Two parallel 25 mm chromed rods, 62 mm apart, carry an air cylinder on a welding jig, and this part is the half of their clamp to which the cylinder's arm is screwed. Seen from the plane of the rods' axes, the other half is a 25 mm thick cap that starts 0.5 mm beyond it, with three M6 threads, all 25 mm from the arm: one midway between the rods and one 20 mm outside each rod's axis. The arm is a 12 mm plate lying across the rods, held by two M8 screws 14 mm to this side of the plane and 16 mm to each side of the middle; the cylinder pushes along the rods with 157 N, about 160 mm from their middle, and 200 clamps are needed a year.

The clamp must grip both rods and leave their chrome unmarked, so I split it along the rods and let the halves close on them. This half stops 0.5 mm short of the axes. With the cap's 0.5 mm that makes a 1 mm gap, so the screws squeeze the rods before the halves can meet.

It is a 6061 block, 118 x 25 x 50 mm, sawn from bar, milled and drilled. The 50 mm length along the rods resists the cylinder's 157 × 0.16 = 25 N m. The half bores are 25 mm across with no play and leave 13 mm of metal behind each rod.

Three M6 x 35 screws pass through with their heads sunk 6 mm, flush with the face. Their clamping force is in the tens of kilonewtons, far above what 157 N needs.

The M8 threads for the arm are 15.5 mm deep in the end face and keep about 4 mm of metal to the rods' bores. Tumbling and anodising finish it.

The model, in FreeCAD:

```python
"""End block. The rods run along Z; the plane of their axes is y = 150, the middle between them x = 126, and the arm lies on the end face z = 365."""

import FreeCAD as App
import Part
from FreeCAD import Vector

Y, Z = Vector(0, 1, 0), Vector(0, 0, 1)
PITCH = {3: 0.5, 4: 0.7, 5: 0.8, 6: 1.0, 8: 1.25, 10: 1.5, 12: 1.75, 14: 2.0, 16: 2.0, 22: 1.5, 36: 1.5}
TAP_DRILL = {3: 2.5, 4: 3.3, 5: 4.2, 6: 5.0, 8: 6.8, 10: 8.5, 12: 10.2, 14: 12.0, 16: 14.0, 22: 20.5, 36: 34.5}
CLEARANCE = {3: 3.4, 4: 4.5, 5: 5.5, 6: 6.6, 8: 9, 10: 11, 12: 13.5, 14: 15.5, 16: 18}
COUNTERBORE = {3: 6.5, 4: 8, 5: 10, 6: 11, 8: 15, 10: 18, 12: 20, 14: 24, 16: 26}
DRILL_POINT = 0.3
LEAD_IN = 0.5


def tapped(at, way, m, depth):
    """A blind tapped hole, with its drill point."""
    small, end = TAP_DRILL[m], depth + 3 * PITCH[m]
    return [
        Part.makeCylinder(m / 2, depth, at, way),
        Part.makeCylinder(small / 2, end, at, way),
        Part.makeCone(small / 2, 0, DRILL_POINT * small, at + way * end, way),
    ]


def bore(at, way, d, depth):
    """A through bore with a lead-in at its mouth."""
    return [
        Part.makeCylinder(d / 2, depth, at, way),
        Part.makeCone(d / 2 + LEAD_IN, d / 2, LEAD_IN, at, way),
    ]


def clear(at, way, m, grip, recess):
    """A clearance hole with a counterbore of depth recess; the head bears at the given point."""
    mouth = at - way * recess
    return [
        Part.makeCylinder(CLEARANCE[m] / 2, recess + grip, mouth, way),
        Part.makeCylinder(COUNTERBORE[m] / 2, recess, mouth, way),
    ]


ROD_D = 25
ROD_Y = 150
RODS = (95, 157)
END_HALF, END_GAP = 25, 1
END_NEAR, END_SPLIT = ROD_Y - END_GAP / 2 - END_HALF, ROD_Y + END_GAP / 2

cuts = []
for x in RODS:
    cuts += bore(Vector(x, ROD_Y, 365), -Z, ROD_D, 365 - 315)

# M8 x 25 end screws, which clamp 12 before their thread grips
for x in (RODS[0] + 15, RODS[1] - 15):
    cuts += tapped(Vector(x, ROD_Y - 14, 377 - 12), -Z, 8, 25 - 12 + 2 * PITCH[8])

# M6 cap screws
for x in (RODS[0] - 20, sum(RODS) / 2, RODS[1] + 20):
    cuts += clear(Vector(x, END_NEAR + 6, 340), Y, 6, END_SPLIT - END_NEAR - 6, 6)

solid = Part.makeBox(RODS[1] - RODS[0] + 2 * 28, END_HALF, 365 - 315, Vector(RODS[0] - 28, END_NEAR, 315))

result = solid.cut(cuts).removeSplitter()
Part.show(result)
```
